Datum: the middle of the wrist joint. Heights go up from it; "out" is away from the body.

- Forearm between elbow and hand of a greeting robot's rigid right arm.
- Hand below: oval skin 46 by 48 mm. Its tongue, an oval of 34 by 36 mm, rises 17 mm into the forearm.
- Elbow above: a tongue of 46 by 52 mm, centred 15 mm out and 18 mm back, reaches down to a height of 157 mm. The skin there is about 70 mm across.
- The elbow's lower edge, seen from the front, runs through (out, height) -34, 168; -18, 190; -1, 215; 24, 228; 66, 234.
- The shoulder, 505 mm up, slips at 2.5 N m. The whole arm's weight may use half of that.
- Load: 7 N at the fingertips, 83 mm below the wrist.
- Painted, indoors; 100 a year.

Weight rules this part. Solid nylon would be about 650 g, some 380 mm below the shoulder. With the arm level that alone asks 2.4 N m, nearly all the shoulder has. A shell with a 2.5 mm wall weighs about 100 g plus its collars.

The load hardly matters: 7 N at the fingertips makes about 2 N m at the elbow, well below 1 MPa in the wall.

A tapering, slightly bent shell with a slanted rim suits laser-sintered PA12, which needs no mould or draft. Inside, two collars 16 mm high take the tongues of hand and elbow, with 0.15 mm all round for glue. The upper one lies 15 mm out and 18 mm back, as the elbow's tongue does.

The upper rim follows the elbow's edge with a 0.4 mm seam. It crosses the wall squarely, so it keeps its full thickness instead of thinning to a blade.

The part in CadQuery (millimetres):

```python
"""Right forearm. The middle of the wrist joint is at (-204, -13, 688); up is +z, out is -x and back is +y. The sizes below are the left arm's, which is mirrored at the end."""

import math
from itertools import accumulate
import cadquery as cq

SEAM = 0.4  # between shells
SOCKET = 0.15
ARM_WALL = 2.5
SLEEVE_Z = 1005
FOREARM = [(688, 204, -13, 23, 24), (750, 209, -10, 28, 29), (815, 215, -4, 33, 33), (868, 219, 2, 36, 35), (900, 222, 6, 35, 35), (926, 228, 8, 29, 34)]
ELBOW_LINE = [(170, 856), (186, 878), (203, 903), (228, 916), (270, 922)]  # x, z: the lower edge of the elbow
SPIGOTS = {"forearm": (853, 219, 5, 23, 26), "wrist": (697, 204, -13, 17, 18)}
SPIGOT_L = 16


def ring(count, d, first=0):
    """Points evenly spaced on a circle."""
    return [polar(d / 2, first + k * 360 / count) for k in range(count)]


def polar(r, angle):
    return r * math.cos(math.radians(angle)), r * math.sin(math.radians(angle))


def smooth(rows, step, size):
    """Rows at even steps on smooth lines through the given ones; size is the column that, with z, measures the steps."""
    run = [0, *accumulate(math.hypot(b[0] - a[0], b[size] - a[size]) for a, b in zip(rows, rows[1:]))]
    lines = [cq.Edge.makeSpline([cq.Vector(row[k : k + 3]) for row in rows], parameters=run) for k in (0, 3)]
    count = max(round(run[-1] / step), 3)
    return [
        tuple(v for line in lines for v in line.positionAt(run[-1] * k / count, mode="parameter").toTuple())[: len(rows[0])]
        for k in range(count + 1)
    ]


def closed_curve(points):
    return cq.Edge.makeSpline(points, periodic=True, parameters=list(range(len(points) + 1)))


def limb(rows, wall=0.0):
    """A loft through ellipses; with wall, the room inside it."""
    rows = smooth([(z, x, y, max(a - wall, 2), max(b - wall, 2)) for z, x, y, a, b in rows], 12, 3)
    ellipses = [[cq.Vector(x + a * u, y + b * v, z) for u, v in ring(12, 2, 150)] for z, x, y, a, b in rows]
    return cq.Workplane(obj=cq.Solid.makeLoft([cq.Wire.assembleEdges([closed_curve(points)]) for points in ellipses]))


def layer(low, high):
    return cq.Workplane("XY", origin=(0, 0, low)).box(800, 800, high - low, centered=(True, True, False))


def elbow_seam():
    """The face between elbow and forearm. It follows the elbow's lower edge on the skin, and crosses the wall squarely, so that both rims keep their full thickness."""
    (inner, _), *_, (outer, _) = ELBOW_LINE
    part = (
        cq.Workplane("XZ", origin=(0, 60, 0))
        .spline(ELBOW_LINE)
        .lineTo(outer, SLEEVE_Z)
        .lineTo(inner, SLEEVE_Z)
        .close()
        .extrude(120)
        .intersect(limb(FOREARM))
    )
    edge = part.faces("%EXTRUSION").val().outerWire()
    middle, points = edge.BoundingBox().center, edge.positions([(k + 0.5) / 48 for k in range(48)])
    curves = [
        closed_curve([point + cq.Vector(point.x - middle.x, point.y - middle.y, 0).normalized() * out for point in points])
        for out in (-2 * ARM_WALL, ARM_WALL)
    ]
    return cq.Face.makeRuledSurface(*curves)


def part_at_elbow(shell, lift=0.0):
    """A shell's lower and upper part."""
    pieces = shell.solids().val().split(elbow_seam().moved(cq.Location((0, 0, lift))))
    return sorted(pieces.Solids(), key=lambda s: s.Center().z)


def oval(joint, grow, low, high):
    _, x, y, a, b = SPIGOTS[joint]
    return cq.Workplane("XY", origin=(x, y, low)).ellipse(a + grow, b + grow).extrude(high - low)


def socketed(shell, rows, joint):
    """The shell with a collar inside that takes a spigot."""
    z = SPIGOTS[joint][0]
    collar = limb(rows, 1.2).intersect(layer(z - SPIGOT_L / 2, z + SPIGOT_L / 2))
    return shell.union(collar).cut(oval(joint, SOCKET, z - SPIGOT_L / 2 - 0.1, z + SPIGOT_L / 2 + 0.1))


def make_left_forearm():
    shell = limb(FOREARM).intersect(layer(FOREARM[0][0] + SEAM, 1000)).cut(limb(FOREARM, ARM_WALL))
    part = cq.Workplane(obj=part_at_elbow(shell, -SEAM)[0])
    return socketed(socketed(part, FOREARM, "forearm"), FOREARM, "wrist")


part = make_left_forearm()

result = part.mirror("YZ")
```
